To float level and only just light, an underwater robot needs about 0.9 kg of ballast low down on each of its two skids. The ballast sits on a flat runner 40 mm wide, which has a row of countersunk holes for M4 screws from below, 15 mm apart on its centre line, so that it can be shifted fore and aft. A brace crosses 104 mm above the runner. The ballast gets wet, scraped and handled, and the final amount is found at the first trim in the pool. Two are needed a year.

Ballast should be dense, clean to handle and easy to shorten. Lead is denser but soft and unpleasant in the hand, and plain steel would rust wherever its paint was scraped. I use 316 flat bar, sawn to length, tumbled and passivated.

The block is 62 x 40 x 45 mm: 112 cm³ at 8 g/cm³ is 0.89 kg, or 0.78 kg under water. It is as wide as the runner, so nothing overhangs to catch. At 45 mm high it stays far below the brace and keeps its weight low.

Two M4 threads, 10.5 mm deep, lie 30 mm apart in the base, twice the runner's pitch. The block can therefore move in steps of 15 mm, and two screws stop it from turning. If the robot proves heavy, the saw takes a slice off the block.

CAD program (FreeCAD, mm):

```python
"""Trim weight."""

import FreeCAD as App
import Part
from FreeCAD import Vector

PITCH = {2.5: 0.45, 3: 0.5, 4: 0.7, 5: 0.8, 10: 1, 16: 1.5}
THREAD_DEPTH = {3: 7, 4: 10.5, 5: 12.5}  # of blind holes
TRIM_PITCH = 15
WEIGHT_L = 62
WEIGHT_W = 40
WEIGHT_H = 45
UP = Vector(0, 0, 1)


def drilled_depth(d, depth):
    return depth + 3 * PITCH[d]


def tap(places, into, d, depth):
    """Blind tapped holes: the thread, the tap drill beyond it and the drill's point."""
    core, deep = (d - PITCH[d]) / 2, drilled_depth(d, depth)
    holes = []
    for at in places:
        thread = Part.makeCylinder(d / 2, depth, at, into)
        drill = Part.makeCylinder(core, deep - depth, at + into * depth, into)
        point = Part.makeCone(core, 0, 0.6 * core, at + into * deep, into)
        holes.append(thread.multiFuse([drill, point]))
    return holes


WEIGHT_TAPS = [Vector(k * TRIM_PITCH, 0, 0) for k in (-1, 1)]

weight = Part.makeBox(WEIGHT_L, WEIGHT_W, WEIGHT_H, Vector(-WEIGHT_L / 2, -WEIGHT_W / 2, 0))
for hole in tap(WEIGHT_TAPS, UP, 4, THREAD_DEPTH[4]):
    weight = weight.cut(hole)

result = weight.removeSplitter()
Part.show(result)
```
